Between a robot arm's shoulder and elbow joints runs a straight, hollow link. Its shoulder end face is z = 0, where it centres in a 59 mm bore, 1.8 mm deep, against a 71.4 mm flange; its elbow end face is z = 139.35, with a 46.4 mm bore of the same depth and a 58.8 mm flange. V-clamps with a 20° cone grip each end from the flange's rim down to 67 and 54.4 mm; the cones start 1.4 mm behind the end face at the shoulder and 1 mm at the elbow. Rubber rings press on shoulders of 89 and 74 mm at z = 4 and z = 136.05. A 2 mm pin clocks each end, at radii of 31.5 and 25.2 mm on the same side. Wires inside swing up to 18 mm off the axis. Under the peak moment of 56 N m one end may tilt against the other by 0.3 mrad at most; we need 4,000 a year.

Everything here is round about one axis, so the link is turned from 6061-T6, and only the two pin holes are drilled and reamed.

Stiffness sets the middle. A 65 mm outside over a 55 mm bore has a second moment of 427,000 mm⁴, and the tilt is 56,000 × 132 ÷ (69,000 × 427,000) = 0.25 mrad. Flares at 45° lead from this waist out to the shoulders; a full 89 mm body would only add weight.

The bore cannot run straight through. The smaller flange's throat is 54.4 mm outside, so a 55 mm bore would cut the flange off. It narrows to 43 mm just before the elbow shoulder, which still passes the wires.

Each end has a 1.6 mm spigot with 0.025 mm play a side, a flat face and a coned back for the clamp. The pin holes are 1.98 mm, so the pins press in and stay with the tube.

CAD program (build123d, mm):

```python
"""Upper tube. Here z = 0 is at the 89 mm shoulder; the brief counts from the end face, so its z is 4 mm more."""

import math
from build123d import *

UPPER_ARM = 243.55
SEAM = 1  # from a housing's end to the connection that turns under it
SPIGOT_PLAY = 0.025
FLANGE_HEIGHT, FLANGE_CONE = 2.2, math.tan(math.radians(20))  # of a connection's flanges, over their throats
SPIGOT, SPIGOT_WALL, SPIGOT_ROOM = 1.6, 1.5, 0.2  # centres the coned flange in the square one
CLAMP_SPLIT = 1.5
KEY_PIN_D, KEY_PIN_L, KEY_PIN_OUT = 2, 6, 2.5
DOWEL_PRESS = 0.02
GEAR_SCREWS = 6
OUTPUT_SCREWS = 6
TUBE_STEP = 3
INNER_SEAL_WIDTH, INNER_SEAL_LEDGE = 3, 0.5  # between flexspline and motor shaft
SHAFT_STEP = 0.5
NOSE_FLAT = 0.4
TAIL_FLAT = 0.6
WINDING_GAP = 1
WAVE_GAP = 0.6  # fitted height of the bearing's wave washer, 1.5 free
STAR_THICK = 1
FRICTION_THICK = 0.8
BRAKE_FOOT_D = 3.5
STAR_GAP = 0.5
ENCODER_HUB, ENCODER_LIP, ENCODER_GAP = 3.6, 0.6, 0.4  # the output's ring: its height, the lip that stops on the tube, and its gap to the motor shaft
READER_HEIGHT = 1.63
READER_GAP = 1.25
BOARD_THICK = 1.6
BRAKE_ANGLE, CENTRE_PLUG_ANGLE, MOTOR_PLUG_ANGLE = 88, 136, 270  # from the side port
CENTRE_PLUG_R, SMALL_PLUG_X = 14, 11  # where the wires from the hollow shaft enter their plug; where the brake's and the slip ring's plugs stand
BUS_WAYS = 5
WIRE_BEND = 4.8
PIN_ROW = 0.3
UPRIGHT_PIN_ROW = 1.8  # from a top-entry socket's middle to its pins
HEAD = {2.5: 4.5, 3: 5.5, 4: 7, 5: 8.5, 6: 10}
DRILL_POINT = 0.3  # height of a 118 degree point, in diameters


class Plugs:
    """A family of keyed wire-to-board connectors."""

    def __init__(self, name, pitch, ends, depth, socket, mated, laid, wall=0.6):
        self.name, self.pitch, self.ends, self.depth, self.socket, self.mated, self.laid, self.wall = name, pitch, ends, depth, socket, mated, laid, wall


NANO_FIT = Plugs("Molex Nano-Fit 8 A", 2.5, ends=1.7, depth=6.2, socket=9, mated=14.5, laid=17)
SH = Plugs("JST SH 1 A", 1, ends=1.5, depth=2.9, socket=4.3, mated=6.3, laid=6.3)


class Socket:
    """A side-entry socket on a board's top. end: the place of its plug's end, on the board, with x the way that the wires leave."""

    def __init__(self, name, family, ways, end):
        self.name, self.family, self.ways, self.end = name, family, ways, end
        self.place = end * Pos(-family.laid, 0, family.depth / 2) * Rot(0, 0, 180) * Rot(0, -90, 0)
        self.pins = end * Pos(PIN_ROW - family.laid, 0)


class UprightSocket:
    """A small top-entry socket on a board's top; its pins lie in a row along x."""

    def __init__(self, name, ways, y):
        self.name, self.family, self.ways = name, SH, ways
        self.place = Pos(SMALL_PLUG_X, y) * Rot(0, 0, 90)
        self.pins = self.place * Pos(-UPRIGHT_PIN_ROW, 0)


def toward_axis(r, angle):
    return Rot(0, 0, angle + 180) * Pos(-r, 0)


class Size:
    """One size of joint. Its z is the motor axis, with the output below and the cap above; the side port opens toward +x."""

    def __init__(self, **given):
        self.given = given
        self.__dict__.update(given)
        # A connection is a square-backed flange and a coned one, face to face in a V-clamp under the flat ring.
        # Its z counts from the mouth, where the flat ring ends on the coned flange's side
        self.neck_r = self.r - 0.5
        self.seat_r = self.r - 1.5
        self.disc_r = self.r - 4.5
        self.flange_r = self.seat_r - self.clamp_wall
        self.throat_r = self.flange_r - FLANGE_HEIGHT
        self.key_r = self.throat_r - KEY_PIN_D
        self.bore_r = self.key_r - KEY_PIN_D
        self.spigot_r = self.bore_r - SPIGOT_PLAY
        self.cup_r = self.bore_r - SPIGOT_WALL
        self.flange_back = self.groove - self.band
        self.face = self.flange_back + self.flange
        self.ledge = self.face - SPIGOT - SPIGOT_ROOM
        self.screw_r = self.seat_r - HEAD[self.ring_screw] / 2 - 0.55
        self.head_slot = HEAD[self.ring_screw] + 0.5
        self.ring_thread = self.ring_screw_length - self.lug - CLAMP_SPLIT + 0.8
        self.shoulder = self.port - self.band
        # the stack along the motor axis
        self.gear_face = self.gear_back - self.gear_length
        self.gear_front = self.gear_face + self.gear_screw
        self.roof = self.gear_face + self.output_thick
        self.web = self.gear_face - self.flange_web
        self.floor = self.gear_back + self.bulkhead
        self.front_bearing = self.gear_back + self.seal_width + 0.5
        self.stator_low = self.front_bearing + self.bearing_width + WINDING_GAP
        self.stator_high = self.stator_low + self.stator_length
        self.stack_low = self.stator_low + self.winding
        self.rear_bearing = self.stator_high + WINDING_GAP
        self.deck = self.rear_bearing + 1.5
        self.deck_r = self.boss_r + 3.6
        self.plate_top = self.deck + self.plate
        self.brake_spring = self.rear_bearing + self.bearing_width
        self.hub_top = self.brake_spring + WAVE_GAP + 1
        self.brake = self.hub_top + 0.4
        self.journal_top = self.brake - 0.7
        self.star = self.brake + FRICTION_THICK
        self.clip = self.star + STAR_THICK + FRICTION_THICK
        self.clip_top = self.clip + self.clip_thick
        self.board = self.plate_top + self.lower_standoff
        self.board_top = self.board + BOARD_THICK
        self.board_r = self.boss_r + 3.9
        self.encoders = self.board - self.sensor_room
        self.code_face = min(self.encoders, self.board - READER_HEIGHT - READER_GAP)
        self.cap_boss = self.plate_top + self.cap_standoff
        self.tube_low, self.tube_high = self.web + TUBE_STEP, self.encoders - ENCODER_LIP
        self.inner_seal = self.roof - INNER_SEAL_LEDGE - INNER_SEAL_WIDTH
        self.shaft_low, self.shaft_high = self.inner_seal + 0.5, self.encoders - ENCODER_HUB - ENCODER_GAP
        self.tube_bearing_low = self.shaft_high - self.tube_bearing_width
        self.shaft_bore_r = self.tube_bearing_r - 0.75
        self.generator_high = self.gear_back - 1
        self.generator_low = self.generator_high - self.generator
        self.nose_clip = self.generator_low - self.clip_thick
        self.seal_land_r = self.journal_r - SHAFT_STEP
        self.nose_r = self.seal_land_r - SHAFT_STEP
        self.nose_flat, self.tail_flat = self.nose_r - NOSE_FLAT, self.tail_r - TAIL_FLAT
        self.motor_set_screw, self.output_set_screw = self.clip_top + 1.7, self.tube_high - 1.5
        self.rotor_bore_r = self.journal_r + 1.25
        self.lead_r = self.stator_r - 2.5
        self.track_r = (self.output_ring_r + 0.5 + self.motor_ring_r) / 2
        self.star_r = self.pin_r - BRAKE_FOOT_D / 2 - STAR_GAP
        self.brake_pin = Rot(0, 0, BRAKE_ANGLE) * Pos(self.pin_r, 0)
        self.bracket_top, self.bracket_pin_depth = self.board - 1, KEY_PIN_L - self.plate + 0.5
        # the leads from the side port and the motor rise through notches in the board's edge, and bend inward to their plugs
        self.riser_r = self.boss_r + 0.5
        self.plug_r = self.riser_r - WIRE_BEND
        family = "Heavy" if self.plugs is NANO_FIT else "Light"
        # the side port's plug lies along a chord, so that it is pulled over the open board and not toward the wall
        self.port_socket = Socket(f"{family} side-entry", self.plugs, BUS_WAYS, Pos(*self.port_plug) * Rot(0, 0, 90))
        self.centre_socket = Socket(f"{family} side-entry", self.plugs, BUS_WAYS, toward_axis(CENTRE_PLUG_R, CENTRE_PLUG_ANGLE))
        self.brake_socket = UprightSocket("Brake", 2, self.pin_r - 2)
        self.motor_socket = Socket(f"{family} motor", self.motor_plugs, 3, Rot(0, 0, MOTOR_PLUG_ANGLE) * Pos(self.plug_r, 0))
        self.gear_angles = [(k + 0.5) * 360 / GEAR_SCREWS for k in range(GEAR_SCREWS)]
        self.output_angles = [k * 360 / OUTPUT_SCREWS for k in range(OUTPUT_SCREWS)]
        self.port_mouth = Pos(self.port, 0, 0) * Rot(0, 90, 0)
        self.output_mouth = Pos(0, 0, -self.out - SEAM)


LARGE = Size(name="Large", r=45, out=64.5, port=54.5, band=8.5, blend=6, rim=35, slope=14, top=52, crown=9, boss_r=37,
             pocket=20, clamp_wall=7.8, groove=2.5, flange=2, cone_tip=1.4, ring_screw=3, ring_screw_length=10, lug=3,
             gear=20, gear_r=41, gear_back=-29.5, gear_length=32, gear_screw=4, gear_screw_length=35, flexspline_r=25.5, generator=8,
             output_r=31, output_thick=14, output_screw=5, output_screw_length=12, output_circle_r=23, pilot_r=12, flange_web=5,
             bulkhead=7, seal_r=13.5, seal_width=4, land_r=8, bearing="6804", journal_r=10, bearing_r=16, bearing_width=7, race_r=11.9,
             stator_r=30, stator_length=25, winding=3.5, rotor_r=19, plate=3, pin_r=24, star_arms=6, star_root=7, tail_r=9, groove_r=8.5, nose_groove_r=8.5, clip_thick=1.2,
             tube_r=5, tube_bore_r=4.25, tube_bearing="6700", tube_bearing_r=7.5, tube_bearing_width=4,
             output_ring_r=12.5, motor_ring_r=17, sensor_room=3.2, lower_standoff=22, cap_standoff=32, loop_top=6, port_plug=(22, -6.5), plugs=NANO_FIT, motor_plugs=NANO_FIT)
MEDIUM = Size(name="Medium", r=37.5, out=48, port=57, band=7, blend=9, rim=28.5, slope=21, top=55, crown=10, boss_r=30,
              pocket=24, clamp_wall=6.6, groove=2, flange=1.7, cone_tip=1, ring_screw=2.5, ring_screw_length=8, lug=2.2,
              gear=17, gear_r=33.5, gear_back=-17.5, gear_length=27, gear_screw=3, gear_screw_length=30, flexspline_r=21.5, generator=7,
              output_r=25, output_thick=12, output_screw=4, output_screw_length=12, output_circle_r=17.5, pilot_r=10, flange_web=5,
              bulkhead=6, seal_r=11, seal_width=3, land_r=7, bearing="6803", journal_r=8.5, bearing_r=13, bearing_width=5, race_r=9.95,
              stator_r=25, stator_length=18, winding=2.5, rotor_r=15.5, plate=3, pin_r=20, star_arms=6, star_root=6, tail_r=7.5, groove_r=7.15, nose_groove_r=7.15, clip_thick=1,
              tube_r=4, tube_bore_r=3.25, tube_bearing="MR128", tube_bearing_r=6, tube_bearing_width=3.5,
              output_ring_r=10.5, motor_ring_r=14.5, sensor_room=3.2, lower_standoff=20, cap_standoff=30, loop_top=6, port_plug=(15.9, -4), plugs=NANO_FIT, motor_plugs=NANO_FIT)
UPPER_TUBE_R = 32.5
UPPER_TUBE_BORE_R, UPPER_TUBE_END_R, TUBE_END_WALL = 27.5, 21.5, 4  # the bore narrows under the smaller flange
UPPER_TUBE = UPPER_ARM - LARGE.port - MEDIUM.port


def polar(r, angle, z=0):
    return Vector(r * math.cos(math.radians(angle)), r * math.sin(math.radians(angle)), z)


def traced(points):
    """A profile's points (r, z) with its rounded corners (r, z, radius) worked out: (r, z, centre of the arc that ends there, or None)."""
    path = []
    for k, point in enumerate(points):
        if len(point) == 2:
            path.append((*point, None))
            continue
        corner = Vector(*point[:2])
        back, on = ((Vector(*points[k + way][:2]) - corner).normalized() for way in (-1, 1))
        half = math.radians(back.get_angle(on)) / 2
        start, end = (corner + way * (point[2] / math.tan(half)) for way in (back, on))
        centre = corner + (back + on).normalized() * (point[2] / math.sin(half))
        path += [(start.X, start.Y, None), (end.X, end.Y, (centre.X, centre.Y))]
    return path


def outline(points, plane=Plane.XZ):
    """A closed sketch through a profile's points."""
    path = traced(points)
    with BuildSketch(plane) as sketch:
        with BuildLine():
            for a, b in zip(path, path[1:] + path[:1]):
                start, end = Vector(*a[:2]), Vector(*b[:2])
                if b[2]:
                    centre = Vector(*b[2])
                    ThreePointArc(start, centre + ((start + end) / 2 - centre).normalized() * (start - centre).length, end)
                else:
                    Line(start, end)
        make_face()
    return sketch.sketch


def turned(outside, inside):
    """The half section of a turned piece; both profiles run from its low end to its high end."""
    return outline(outside + inside[::-1])


def tool_shape(points):
    """What a drill, reamer or tap leaves, from its profile: the mouth is at the origin, and the hole goes toward -z."""
    with BuildPart() as hole:
        revolve(outline([(0, points[0][1]), *points] + ([] if points[-1][0] == 0 else [(0, points[-1][1])])), Axis.Z)
    return hole.part


def reamed(d, depth):
    return tool_shape([(d / 2, 0), (d / 2, -depth), (d / 2 - 0.1, -depth), (d / 2 - 0.1, -depth - 0.6), (0, -depth - 0.6 - DRILL_POINT * (d - 0.2))])


def cut(shape, places):
    """Takes a shape out of the part that is being built, at each place."""
    add([place * shape for place in places], mode=Mode.SUBTRACT)


def from_below(r, angles, z):
    return [Pos(polar(r, angle, z)) * Rot(180, 0, 0) for angle in angles]


def cone_z(s, r):
    return s.face + s.cone_tip + (s.flange_r - r) * FLANGE_CONE


def coned_flange(s):
    """Its profile, from the spigot's end to the shoulder."""
    end = s.face - SPIGOT
    return [(s.spigot_r - 0.3, end), (s.spigot_r, end + 0.3), (s.spigot_r, s.face), (s.flange_r, s.face),
            (s.flange_r, cone_z(s, s.flange_r)), (s.throat_r, cone_z(s, s.throat_r)), (s.throat_r, 0)]


def key_seat_place(s, mouth):
    return mouth * from_below(s.key_r, [0], s.face)[0]


def key_seat(s, mouth):
    """In a coned flange, which the key pin is pressed into."""
    cut(reamed(KEY_PIN_D - DOWEL_PRESS, KEY_PIN_L - KEY_PIN_OUT), [key_seat_place(s, mouth)])


def tube_outside(low, high, r, length, flare):
    """A waisted tube between two coned flanges: its shoulders are at z = 0 and z = length."""
    return [*coned_flange(low), (low.neck_r, 0), (low.neck_r, flare, 2), (r, flare + low.neck_r - r, 5), (r, length - flare - high.neck_r + r, 5),
            (high.neck_r, length - flare, 2), (high.neck_r, length), *((radius, length - z) for radius, z in coned_flange(high)[::-1])]


def upper_tube_profile():
    outside, step = tube_outside(LARGE, MEDIUM, UPPER_TUBE_R, UPPER_TUBE, 3), UPPER_TUBE - TUBE_END_WALL
    return outside, [(UPPER_TUBE_BORE_R, outside[0][1]), (UPPER_TUBE_BORE_R, step - 2), (UPPER_TUBE_END_R, step), (UPPER_TUBE_END_R, outside[-1][1])]


UPPER_TUBE_MOUTHS = ((LARGE, Pos(0, 0, 0)), (MEDIUM, Pos(0, 0, UPPER_TUBE) * Rot(180, 0, 0)))
profile = upper_tube_profile()
mouths = UPPER_TUBE_MOUTHS

with BuildPart() as part:
    revolve(turned(*profile), Axis.Z)
    for size, mouth in mouths:
        key_seat(size, mouth)

result = part.part
```
